- Datum: the column's axis at desk level, X to the right.
- Carries a hand crank and, above it, the fixed axle of a rocking arm.
- Sleeve below: socket 8.3 mm square, from 35 to 68 mm high, with crush pads 7.92 mm apart at 53 and 66 mm. Up to 38.25 mm it widens to 9.5 mm front to rear, with release openings there.
- Crankshaft: along X at 82 mm, 5 mm across with one flat; turns freely. Its collars stand 8.4 mm apart.
- Axle: along X at 131 mm, 5 mm across, with a flat 2 mm from its centre. The flat faces rearward, 15.2° above level. Pressed in by hand from the right; must not turn. The rocking arm goes on from the left with its props forward, and a bayonet locks it as it swings up; this also keeps the axle in the post.
- Load: up to 175 N mm from the axle, tilting the post sideways.
- 200 a year, for indoor use.

The collars leave room for an 8 mm post with 0.2 mm of play at each side, so the crank's bearing can be no longer than that. Bore quality matters, and a drill opens the printed hole to 5.3 mm. It leaves 1.35 mm in front and behind. There the sideways moment gives 175 / (2.7 × 8² / 6), about 6 MPa.

I print the post solid in PLA, on its side. Both cross holes then stand upright and need no support, and the layers run along the post. Its lower end splits into two legs, 1.4 mm thick and 16 mm long, that snap into the sleeve and bend within the layers.

The axle's hole is D-shaped, 0.1 mm larger all round, with its flat set at the given angle. Two rings of three pads, 0.04 mm tight, grip the axle, and the flat keeps it from turning. Both holes are level, so the post works either way round, though if it is turned the rocker goes on with its props rearward. The top is rounded to a 4 mm radius.

CAD program (CadQuery, mm):

```python
"""Post. Both holes are level, so it works either way round."""

import math
import cadquery as cq

SNUG = 0.1
PRESS = 0.04  # interference, on the crush pads only; a catch or the bayonet backs up each press fit
PAD_SIDE, PAD_HIGH, PAD_RAMP = 0.4, 0.3, 1.3  # every socket has play, and small pads that crush take it up
LEAD_IN = 0.4
EDGE = 0.3
SLEEVE_TOP = 68
POST_SIDE = 8
POST_BOTTOM = SLEEVE_TOP - 33
LEG_LONG, LEG_THICK, LEG_BARB, LEG_CATCH = 16, 1.4, 0.6, 3  # snap legs of post and sleeve
CRANK_Z = SLEEVE_TOP + 14
ROCKER_Z = CRANK_Z + 49
THROW = 11.5
CRANK_ANGLE = -4
JOURNAL_R, JOURNAL_FLAT = 2.5, 2
BEARING_D = 5.3  # the post's bore is drilled after printing
BARB_LAND = 0.7
ROD_BACK = -1.2  # from the rocker's axis
EYE_R = 3.2
EYE_AHEAD = ROD_BACK + EYE_R
AXLE_PAD_X = 2.2  # two rings of three pads hold it in the post


def slider(crank_angle):
    """The rocker's lean, and how far down the rod the crankpin lies from the rocker's axis."""
    back = THROW * math.cos(math.radians(crank_angle))
    down = ROCKER_Z - CRANK_Z - THROW * math.sin(math.radians(crank_angle))
    apart = math.hypot(back, down)
    return math.degrees(math.atan2(back, down) + math.asin(EYE_AHEAD / apart)), math.sqrt(apart**2 - EYE_AHEAD**2)


LEAN, _ = slider(CRANK_ANGLE)


def d_bar(radius, flat):
    """A round bar with a flat, along the rocker's axis and turned to its lean."""
    chord = math.sqrt(radius**2 - flat**2)
    return (
        cq.Workplane("YZ", origin=(-POST_SIDE, 0, ROCKER_Z))
        .moveTo(-chord, -flat)
        .threePointArc((0, radius), (chord, -flat))
        .close()
        .extrude(2 * POST_SIDE)
        .rotate((0, 0, ROCKER_Z), (1, 0, ROCKER_Z), 90 + LEAN)
    )


def crush_pad(at, toward, into):
    """A pad. Its ramp points toward the mate as that comes in, and its crest stands into the mate's face at that point."""
    half, root = PAD_SIDE / 2, PRESS - PAD_HIGH
    return (
        cq.Workplane(cq.Plane(at, toward, toward.cross(into)))
        .polyline([(-half - PAD_HIGH, root), (half + PAD_RAMP, root), (half, PRESS), (-half, PRESS)])
        .close()
        .extrude(half, both=True)
    )


# A square bar with a round top. It ends below in two legs with a barb each.
half = POST_SIDE / 2
barb = [
    (half, POST_BOTTOM + LEG_CATCH),
    (half + LEG_BARB, POST_BOTTOM + LEG_CATCH),
    (half + LEG_BARB, POST_BOTTOM + LEG_CATCH - BARB_LAND),
    (half - LEAD_IN, POST_BOTTOM),
]
post = (
    cq.Workplane("YZ", origin=(-half, 0, 0))
    .moveTo(-half, ROCKER_Z)
    .threePointArc((0, ROCKER_Z + half), (half, ROCKER_Z))
    .polyline(barb + [(-y, z) for y, z in reversed(barb)], includeCurrent=True)
    .close()
    .extrude(POST_SIDE)
)
post = post.edges("|Z").filter(lambda edge: edge.Length() > LEG_LONG).chamfer(EDGE)

fork = (
    cq.Workplane("XY", origin=(0, 0, POST_BOTTOM))
    .box(2 * POST_SIDE, POST_SIDE - 2 * LEG_THICK, LEG_LONG, centered=(True, True, False))
    .edges("|X and >Z")
    .fillet(LEG_THICK)
)
bearing = cq.Workplane("YZ", origin=(-POST_SIDE, 0, CRANK_Z)).circle(BEARING_D / 2).extrude(2 * POST_SIDE)
post = post.cut(fork).cut(bearing).cut(d_bar(JOURNAL_R + SNUG, JOURNAL_FLAT + SNUG))

mouths = [
    edge
    for face in post.faces("<X or >X").vals()
    for wire in face.innerWires()
    for edge in wire.Edges()
]
post = post.newObject(mouths).chamfer(EDGE)

for turn, reach in ((0, JOURNAL_FLAT), (120, JOURNAL_R), (240, JOURNAL_R)):
    angle = math.radians(LEAN + turn)
    out = cq.Vector(0, math.cos(angle), math.sin(angle))
    for x in (-AXLE_PAD_X, AXLE_PAD_X):
        at = cq.Vector(x, 0, ROCKER_Z) + out * (reach - PRESS)
        post = post.union(crush_pad(at, cq.Vector(1, 0, 0), out * -1))
# The pads' crests follow the pin.
post = post.cut(d_bar(JOURNAL_R - PRESS, JOURNAL_FLAT - PRESS))

result = post
```
